This part hangs the whole tool under the robot and houses the swing drive. Datum: the swivel axis, along y; y points to the rear, z up.

- Robot plate at z 49: four M6 screws at x ±30, y ±37.5, and 10 mm sleeves on one diagonal.
- Double-acting 36 mm rack piston, 61 long, travelling 19.6 along x at z 26. It drives a pinion on the axis, 27.5 over its teeth and 18 long, fitted from below.
- Two 17 mm journals in 26 x 5 bearings, inner faces at y ±25.5. They take air at y ±14.25 and ±20.15, between O-rings.
- Six M5 air inlets, at the rear.
- Cheeks turn at y ±33. Cross plates sweep from left through below to right, 47 from the axis. End covers are 4 thick.
- Stop bracket under z 33: two M4 screws and a dowel at y 36. It pushes up with 560 N.

Air reaches 7 bar; expect coolant. 200 a year.

Cylinder, bearings and air passages must keep their places to each other, so I make them in one block: 6061-T6, milled on six sides and hard anodised because seals rub in the bore. At 200 a year a casting tool wouldn't pay.

Piston and stroke take 80.6 mm, so the body is 84 long. With its covers it reaches 46 from the axis, 1 inside the sweep. Carried down to z -25 at that length, its corners would stand at 48.9 and hit the cross plates. The lower part is therefore 64 long, with corners at 40.6.

The body is 60 deep, which leaves 3 to each cheek. Only the top flange widens to 90, for the robot's screws; it is 16 thick and takes the bracket underneath.

Gripper air runs down 5 mm risers in the 12 mm rear wall, along galleries under the cylinder and into milled scallops at the journals. All are straight drillings with plugged mouths; two lean by 12 degrees and need a jig.

CAD program (FreeCAD, mm):

```python
"""Swivel body."""

import math
import FreeCAD as App
import Part
from FreeCAD import Vector

PITCH = {3: 0.5, 4: 0.7, 5: 0.8, 6: 1.0}
CLEAR = {3: 3.4, 4: 4.5, 5: 5.5, 6: 6.6}
CAP_SEAT = (7.5, 4.2)  # counterbore for an M4 cap screw
LEAD = 0.3  # lead-in at small seats
PRESS = 0.02  # a hole is that much under the pin that is pressed into it, and half that much under a bearing
AIR_D = 2.5
END_SEAL_W, END_SEAL_DEPTH = 2.5, 1.55  # face groove for a 2 cord
SHAFT_SEAL_W, SHAFT_SEAL_DEPTH = 2, 1.25  # groove for a 1.5 cord
BODY_L, BODY_W, BODY_TOP, BODY_STEP = 84, 60, 49, -2
FLANGE_W, FLANGE_T = 90, 16
SUMP_L, BODY_BOTTOM = 64, -25
FLANGE_HOLE_PITCH, FLANGE_HOLE_Z = 15, 45
WING_HOLE, WING_SEAT = (30, 37.5), (10, 3)
TOP_POCKET, TOP_POCKET_Y, TOP_POCKET_DEPTH = (46, 17, 5.5), -26.5, 13  # saves weight
CYLINDER_D, CYLINDER_Z = 36, 26
SWIVEL_INLET_X, SWIVEL_INLET_Z = 35, 25  # two M5 inlets in the rear wall
DUCT_W, DUCT_DEPTH, DUCT_Y = 3, 2, 21.3  # from there into the ends of the cylinder
END_SEAL_LAND, END_SEAL_REACH = 1.2, 4.5  # the oval groove takes in bore and duct
INLET_Z, OPENING_INLET_X, CLOSING_INLET_X = 40, 20, 7  # four M5 inlets in the flange's rear face
BODY_RISER_Y, BODY_RISER_LEAN, FRONT_LINE_X, FRONT_LINE_Z, REAR_LINE_Z = 22.8, 12, 23, 2, -6.5  # from there to the journals
JOURNAL_D, JOURNAL_BORE = 17, 17.2
BEARING_D = 26
BEARING_RING_D = 19.9
BEARING_Y = 25.5
UNION_FIRST_Y, UNION_PITCH = 11.3, 5.9  # three seals and two air rings on each journal
UNION_SEAL_Y = [UNION_FIRST_Y + k * UNION_PITCH for k in range(3)]
UNION_AIR_Y = [y + UNION_PITCH / 2 for y in UNION_SEAL_Y[:2]]
RING_SCALLOP_D, RING_SCALLOP_W, RING_SCALLOP_R = 16, 2, 12.9  # lets the feed drillings end well clear of the seal grooves
END_SCREW_INSET = 4.8
FILLER_Y, FILLER_Z, FILLER_SEAT = -11.5, -13, (19, 6)  # the gears' grease plug lies in this recess
SUMP_HOLE = (-23, -19.5)
BOTTOM_COVER, BOTTOM_RECESS, BOTTOM_SCREW = (50, 46, 4), 2.5, (21, 19)
PINION_L = 18
BRACKET_SCREW = (13.5, 36)
PX, NX, PY, NY, PZ, NZ = (1, 0, 0), (-1, 0, 0), (0, 1, 0), (0, -1, 0), (0, 0, 1), (0, 0, -1)
BOTH = (1, -1)
RUN_IN = 2  # a slanted hole is begun that far outside its face


class Bore:
    """Equal holes: their mouths, their way into the metal, and the steps that they are cut in."""

    def __init__(self, name, spots, along, d, deep, point=140, tap=(), ream=(), seat=(), mouth=0):
        self.name = name
        self.spots = spots
        self.along = along
        self.d = d  # of the drill; none for a counterbore or a chamfer alone
        self.deep = deep  # of its full diameter
        self.point = point
        self.tap = tap  # size, pitch, depth
        self.ream = ream  # diameter, depth
        self.seat = seat  # diameter and depth of a flat counterbore
        self.mouth = mouth  # diameter of a 90 degree countersink or lead-in

    @property
    def tip(self):
        return self.deep + self.d / 2 * math.tan(math.radians(90 - self.point / 2))

    def solid(self):
        steps = [s for s in (self.seat, self.tap[::2], self.ream, (self.d, self.deep)) if s and s[0]]
        corners, z = [(0, 0)], 0
        if self.mouth:
            z = (self.mouth - (steps[0][0] if steps else 0)) / 2
            if z > 0:
                corners += [(self.mouth / 2, 0)]
        for d, depth in steps:
            if depth > z:
                corners += [(d / 2, z), (d / 2, depth)]
                z = depth
        corners += [(0, max(z, self.tip))]
        points = [Vector(r, 0, h) for r, h in corners]
        profile = Part.Face(Part.makePolygon(points + points[:1]))
        return profile.revolve(Vector(0, 0, 0), Vector(0, 0, 1), 360)


def tapped(name, spots, along, size, thread, pitch=None, deep=None, **more):
    pitch = pitch or PITCH[size]
    return Bore(name, spots, along, round(size - pitch, 2), deep or thread + 2 * pitch, tap=(size, pitch, thread), **more)


def reamed(name, spots, along, d, depth, **more):
    return Bore(name, spots, along, round(d - 0.2, 1), depth + 0.5, ream=(d, depth), mouth=round(d + 2 * LEAD, 1), **more)


def bored(name, spots, along, d, depth, lead=0.5):
    return Bore(name, spots, along, round(d - 0.6, 1), depth, point=180, ream=(d, depth), mouth=d + 2 * lead)


def recess(name, spots, along, seat):
    return Bore(name, spots, along, 0, 0, seat=seat)


def lead_in(name, spots, along, d, lead=LEAD):
    return Bore(name, spots, along, 0, 0, mouth=d + 2 * lead)


def slanted(name, mouth, goal, d, past=0.5, **more):
    """From a point on a face to that far past its goal, drilled in a jig."""
    line = Vector(*goal) - Vector(*mouth)
    length = line.Length
    along = line * (1 / length)
    start = Vector(*mouth) - along * RUN_IN
    return Bore(name, [(start.x, start.y, start.z)], (along.x, along.y, along.z), d, RUN_IN + length + past, point=118, **more)


def drill(body, bores):
    """Cuts a table of holes into the body."""
    for bore in bores:
        tools = []
        for spot in bore.spots:
            tool = bore.solid()
            tool.Placement = App.Placement(Vector(*spot), App.Rotation(Vector(0, 0, 1), Vector(*bore.along)))
            tools.append(tool)
        body = body.cut(tools)
    return body


END_SCREWS = [(s * (BODY_W / 2 - END_SCREW_INSET), z) for s in BOTH for z in (BODY_TOP - END_SCREW_INSET, BODY_STEP + END_SCREW_INSET)]
BOTTOM_SCREWS = [(a * BOTTOM_SCREW[0], b * BOTTOM_SCREW[1]) for a in BOTH for b in BOTH]
WING_HOLES = [(a * WING_HOLE[0], b * WING_HOLE[1], BODY_TOP) for a in BOTH for b in BOTH]
BRACKET_SCREWS = [(s * BRACKET_SCREW[0], BRACKET_SCREW[1]) for s in BOTH]
GREASE_ROOM = 36
BODY_POCKETS = {
    "cover recess": (*BOTTOM_COVER, BODY_BOTTOM + BOTTOM_RECESS),
    "grease room": (GREASE_ROOM, GREASE_ROOM, 4.2, -11.7),
    "room for the pinion": (29, PINION_L + 0.8, 4.2, 7),
    "window to the rack": (24.8, PINION_L + 0.8, 4.2, 11),
}
BODY_HOLES = [
    tapped("mounting screws", WING_HOLES, NZ, 6, 12),
    bored("seats for centring sleeves", WING_HOLES[::3], NZ, *WING_SEAT, lead=LEAD),
    Bore("bracket screws", [(x, y, BODY_TOP) for x, y in BRACKET_SCREWS], NZ, CLEAR[4], FLANGE_T + 0.5, seat=CAP_SEAT),
    reamed("bracket dowel", [(0, BRACKET_SCREW[1], BODY_TOP)], NZ, 4, FLANGE_T + 0.5),
    tapped("bottom cover screws", [(x, y, BODY_BOTTOM + BOTTOM_RECESS) for x, y in BOTTOM_SCREWS], PZ, 3, 6),
    bored("cylinder", [(BODY_L / 2, 0, CYLINDER_Z)], NX, CYLINDER_D, BODY_L + 1),
    lead_in("cylinder", [(-BODY_L / 2, 0, CYLINDER_Z)], PX, CYLINDER_D, 0.5),
    bored("journal bore", [(0, -BODY_W / 2, 0)], PY, JOURNAL_BORE, BODY_W + 1, lead=0),
    tapped("grease plug", [(-SUMP_L / 2, FILLER_Y, FILLER_Z)], PX, 5, (SUMP_L - GREASE_ROOM) / 2 + 2, seat=FILLER_SEAT),
    tapped("holder screw", [(-SUMP_L / 2, *SUMP_HOLE)], PX, 3, 4),
    tapped("flange side holes", [(k * FLANGE_HOLE_PITCH, -FLANGE_W / 2, FLANGE_HOLE_Z) for k in (-1, 0, 1)], PY, 3, 7),
    tapped("swivel inlets", [(s * SWIVEL_INLET_X, BODY_W / 2, SWIVEL_INLET_Z) for s in BOTH], NY, 5, 5.5, deep=BODY_W / 2 - DUCT_Y + 0.3),
    tapped("gripper inlets", [(s * x, FLANGE_W / 2, INLET_Z) for x in (OPENING_INLET_X, CLOSING_INLET_X) for s in BOTH], NY, 5, 6, deep=FLANGE_W / 2 - BODY_RISER_Y + 0.5),
]
for side in BOTH:
    face_x, face_y, inward_x, inward_y = side * BODY_L / 2, side * BODY_W / 2, (-side, 0, 0), (0, -side, 0)
    BODY_HOLES += [
        tapped("end cover screws", [(face_x, y, z) for y, z in END_SCREWS], inward_x, 4, 9.5),
        Bore("cylinder feed", [(face_x, DUCT_Y, SWIVEL_INLET_Z)], inward_x, AIR_D, BODY_L / 2 - SWIVEL_INLET_X),
        bored("bearing seat", [(0, face_y, 0)], inward_y, BEARING_D - PRESS / 2, BODY_W / 2 - BEARING_Y),
        recess("inner ring relief", [(0, face_y, 0)], inward_y, (BEARING_RING_D + 2, BODY_W / 2 - BEARING_Y + 0.4)),
    ]
BODY_RISERS, GALLERIES, FEEDS, RING_SCALLOPS = [], [], [], []
for end in (-1, 1):
    leaning = [(end * (CLOSING_INLET_X + (INLET_Z - z) * math.tan(math.radians(BODY_RISER_LEAN))), BODY_RISER_Y, z) for z in (BODY_TOP, REAR_LINE_Z)]
    BODY_RISERS += [tapped("opening riser", [(end * FRONT_LINE_X, BODY_RISER_Y, BODY_TOP)], NZ, 6, 5.7, deep=BODY_TOP - FRONT_LINE_Z - 1.5),
                    slanted("closing riser", *leaning, 5, past=-1.5, tap=(6, PITCH[6], RUN_IN + 6.3))]
    for side, x, z, face in ((-1, end * FRONT_LINE_X, FRONT_LINE_Z, BODY_L / 2), (1, leaning[1][0], REAR_LINE_Z, SUMP_L / 2)):
        y, reach = side * UNION_AIR_Y[end == side], Vector(end * math.sqrt(RING_SCALLOP_R**2 - z**2), 0, z)
        GALLERIES.append(tapped("gallery", [(x, BODY_W / 2, z)], NY, 6, 5.7, deep=BODY_W / 2 - y + 1))
        FEEDS.append(tapped("air ring feed", [(end * face, y, z)], (-end, 0, 0), 4, 5.3, deep=face - abs(reach.x) + 0.8))
        RING_SCALLOPS.append(reach * ((RING_SCALLOP_R - RING_SCALLOP_D / 2) / RING_SCALLOP_R) + Vector(0, y, 0))
BODY_HOLES += BODY_RISERS + GALLERIES + FEEDS


def block(length, width, low, high, y=0):
    """A box centred on x = 0 and the given y."""
    return Part.makeBox(length, width, high - low, Vector(-length / 2, y - width / 2, low))


def rounded_block(length, width, radius, low, high, y=0):
    """The same with rounded upright edges."""
    box = block(length, width, low, high, y)
    return box.makeFillet(radius, [e for e in box.Edges if e.BoundBox.ZLength > (high - low) / 2])


def slot(x, y1, y2, z, radius, depth):
    """A slot between two centres in the plane at x, extruded by depth along x."""
    a, b = Vector(x, y1, z + radius), Vector(x, y2, z + radius)
    c, d = Vector(x, y2, z - radius), Vector(x, y1, z - radius)
    outline = [
        Part.LineSegment(a, b),
        Part.Arc(b, Vector(x, y2 + radius, z), c),
        Part.LineSegment(c, d),
        Part.Arc(d, Vector(x, y1 - radius, z), a),
    ]
    return Part.Face(Part.Wire([g.toShape() for g in outline])).extrude(Vector(depth, 0, 0))


def end_seal_outline(end, across):
    """That far out from the inner wall of an end cover's seal groove, as deep as the groove."""
    return slot(end * BODY_L / 2, 0, END_SEAL_REACH, CYLINDER_Z, CYLINDER_D / 2 + END_SEAL_LAND + across, -end * END_SEAL_DEPTH)


flange = block(BODY_L, FLANGE_W, BODY_TOP - FLANGE_T, BODY_TOP)
middle = block(BODY_L, BODY_W, BODY_STEP, BODY_TOP)
sump = block(SUMP_L, BODY_W, BODY_BOTTOM, BODY_STEP)
part = flange.fuse(middle).fuse(sump).removeSplitter()

for length, width, radius, ceiling in BODY_POCKETS.values():
    part = part.cut(rounded_block(length, width, radius, BODY_BOTTOM, ceiling))
part = part.cut(rounded_block(*TOP_POCKET, BODY_TOP - TOP_POCKET_DEPTH, BODY_TOP, TOP_POCKET_Y))
part = part.removeSplitter()

part = drill(part, BODY_HOLES)
part = part.cut([
    Part.makeCylinder(JOURNAL_D / 2 + SHAFT_SEAL_DEPTH, SHAFT_SEAL_W, Vector(0, s * y - SHAFT_SEAL_W / 2, 0), Vector(*PY))
    for s in BOTH for y in UNION_SEAL_Y
])
part = part.cut([
    Part.makeCylinder(RING_SCALLOP_D / 2, RING_SCALLOP_W, centre - Vector(0, RING_SCALLOP_W / 2, 0), Vector(*PY))
    for centre in RING_SCALLOPS
])
for end in BOTH:
    part = part.cut(end_seal_outline(end, END_SEAL_W).cut(end_seal_outline(end, 0)))
    # the duct's slot is centred on the wall of the cylinder
    part = part.cut(slot(end * BODY_L / 2, CYLINDER_D - DUCT_Y, DUCT_Y, SWIVEL_INLET_Z, DUCT_W / 2, -end * DUCT_DEPTH))

result = part.removeSplitter()
Part.show(result)
```
